- Carries a camera and its roll and tilt drives below the pan drive of a gimbal, reaching down behind the camera.
- Datum: the pan axis at this piece's top face; distances aft and down.
- Above: a hub, 42 mm across, held by four M3 screws that come up through this piece on a 19 mm circle. A 3 mm lead comes down the axis.
- Below: a flat mounting plate, 30 mm wide, on a vertical face 84 mm aft. M3 screws at 79 and 89 mm down, 8 mm either side of the middle; 3 mm dowels at 76.5 and 90.5 mm down, in the middle.
- The camera's body sweeps an 85 mm radius about a level axis 34 mm ahead and 125 mm down; its lens stays ahead or below.
- A rolling bar behind it reaches up to 103 mm down, within 15 mm of the middle.
- Load: 1.8 kg, centred under the pan axis, at three times its weight. It must not quiver.
- 1,500 a year.

The load hangs under the pan axis but is picked up 84 mm behind it, so the arm bends with 53 N × 84 mm = 4.5 N m. Stress is small. In the pocketed rear leg it is 4,500 / 1,236 mm³, under 4 MPa. Stiffness for little mass is what matters, so the arm is milled from 6061 aluminium as a lattice.

It is 30 mm wide, like the plate it carries. Five pockets from each side, 12 mm deep, leave a 6 mm web in the middle with full-width rims round the edges, where they resist bending best.

A slanted beam joins the 19 mm high head to the rear leg. Its lower edge passes about 112 mm from the camera's axis, well outside the sweep. The leg is 18 mm deep and ends 94 mm down, 9 mm above the rolling bar.

The rear threads are blind, 8 mm deep. The two dowel holes are reamed tight, so the drives return to the same place after service. A 7 mm hole in the head passes the lead.

CAD program (build123d, mm):

```python
"""Drop arm, lying on its side: x runs aft from the pan axis, y up from the top face, and z across from one side, with the pan axis at z = 15."""

import math
from collections import namedtuple
from build123d import *

CLEAR = {2: 2.4, 2.5: 2.9, 3: 3.4, 4: 4.05, 5: 5.1}  # hole for each screw
PITCH = {2: 0.4, 2.5: 0.45, 3: 0.5, 4: 0.7, 5: 0.8}
PIN_TIGHT = 2.98
dowel_depth = 5
pan_y = -70
gimbal_z = 235
output_len = 11
output_pcd = 19
pan_hub_h = 19
head_h = 19
drop_w = 30
drop_back = 14
drop_t = 18
drop_foot = 111
head_top = gimbal_z - output_len - pan_hub_h
drop_screws, drop_dowels = [(x, z) for x in (-8, 8) for z in (116, 126)], [(0, 114.5), (0, 128.5)]


def polar(r, angle):
    return r * math.cos(math.radians(angle)), r * math.sin(math.radians(angle))


def circle_of(pcd, count, start=45):
    return [polar(pcd / 2, start + 360 * k / count) for k in range(count)]


def level(z):
    return Plane.XY.offset(z)


def outline(points, plane=Plane.XY):
    """A face through corners (x, y) or (x, y, radius)."""
    if sum(a[0] * b[1] - b[0] * a[1] for a, b in zip(points, [*points[1:], points[0]])) < 0:
        points = points[::-1]
    corners, ends = [Vector(*p[:2]) for p in points], []
    for k, (p, at) in enumerate(zip(points, corners)):
        back, on = (corners[k - 1] - at).normalized(), (corners[(k + 1) % len(points)] - at).normalized()
        half, r = math.radians(back.get_angle(on)) / 2, p[2] if len(p) > 2 else 0
        ends.append((at + back * (r / math.tan(half)), at + (back + on).normalized() * (r / math.sin(half) - r), at + on * (r / math.tan(half))) if r else (at,))
    edges = []
    for this, following in zip(ends, ends[1:] + ends[:1]):
        if len(this) == 3:
            edges.append(Edge.make_three_point_arc(*this))
        if (this[-1] - following[0]).length > 1e-6:
            edges.append(Edge.make_line(this[-1], following[0]))
    face = Face(Wire(edges))
    return plane * (face if face.normal_at().Z > 0 else -face)


def pad(sketch, amount, draft=0, mode=Mode.ADD):
    """Extrudes each face along its normal; with draft, the sides lean in from the face."""
    solids = []
    for face in sketch if isinstance(sketch, list) else sketch.faces():
        normal = face.normal_at() * math.copysign(1, amount)
        solid = Solid.extrude(face, normal * abs(amount))
        sides = [f for f in solid.faces() if abs(f.normal_at().dot(normal)) < 0.5]
        solids.append(solid.draft(sides, Plane(face.center(), z_dir=normal), draft) if draft else solid)
    add(solids, mode=mode)


def pocket(face, amount, draft=0):
    pad(face, amount, draft, Mode.SUBTRACT)


def turned(profile, plane=Plane.XY, mode=Mode.ADD):
    """Revolves corners (radius, z) about the plane's z."""
    return revolve(outline(profile, Plane(plane.origin, x_dir=plane.x_dir, z_dir=-plane.y_dir)), Axis(plane.origin, plane.z_dir), mode=mode)


Bore = namedtuple("Bore", "at along d depth kind", defaults=["plain"])  # kind: plain, reamed, dowel (blind, reamed), floor (flat-ended), tapped (through) or blind (tapped)
RUN_OUT = 1.6


def drill(holes):
    """Cuts each hole from its mouth. A blind thread has its core hole and the drill's point beyond it."""
    for hole in holes:
        r, profile = hole.d / 2, [(0, hole.depth)]
        if hole.kind == "blind":
            core = (hole.d - PITCH[hole.d]) / 2
            profile = [(core, hole.depth), (core, hole.depth + RUN_OUT), (0, hole.depth + RUN_OUT + 0.6 * core)]
        if hole.kind == "dowel":
            profile = [(r - 0.1, hole.depth), (r - 0.1, hole.depth + 0.5), (0, hole.depth + 0.5 + 0.6 * (r - 0.1))]
        turned([(0, 0), (r, 0), (r, hole.depth), *profile], Plane(hole.at, z_dir=hole.along), Mode.SUBTRACT)


output_screws = circle_of(output_pcd, 4)
drop_reach, drop_fall = drop_back - pan_y, drop_foot - head_top
drop_holes = [Bore((x, -head_h, drop_w / 2 + z), (0, 1, 0), CLEAR[3], head_h) for x, z in output_screws] + [Bore((0, -head_h, drop_w / 2), (0, 1, 0), 7, head_h)]
drop_taps = [Bore((drop_reach, z - head_top, drop_w / 2 + x), (-1, 0, 0), 3, 8, "blind") for x, z in drop_screws]
drop_pins = [Bore((drop_reach, z - head_top, drop_w / 2 + x), (-1, 0, 0), PIN_TIGHT, dowel_depth, "dowel") for x, z in drop_dowels]

back, inner = drop_reach, drop_reach - drop_t
r = 2.2
lattice = [[(12, -3, r), (25, -3, 4), (42, -20.5, r), (23.5, -20.5, r), (19, -16, 8), (12, -16, r)], [(25.5, -22.5, r), (43, -22.5, r), (43, -40, r)], [(45, -23.5, r), (62, -41, r), (45, -41, r)],
           [(46, -43, r), (62.5, -43, r), (62.5, -59, r)], [(64.5, -43.5, r), (back - 3, -60.5, 6), (back - 3, -73, r), (inner + 3, -73, r), (inner + 3, -65.5, 8), (64.5, -61, r)]]
with BuildPart() as arm:
    pad(outline([(-17, 0, 2), (-17, -head_h, 2), (18, -head_h, 6), (inner, -67, 6), (inner, drop_fall, 2), (back, drop_fall), (back, -59, 8), (26, 0, 6)]), drop_w)
    pocket([outline(cell) for cell in lattice], 12)
    pocket([outline(cell, level(drop_w)) for cell in lattice], -12)
    drill(drop_holes + drop_taps + drop_pins)

result = arm.part
```
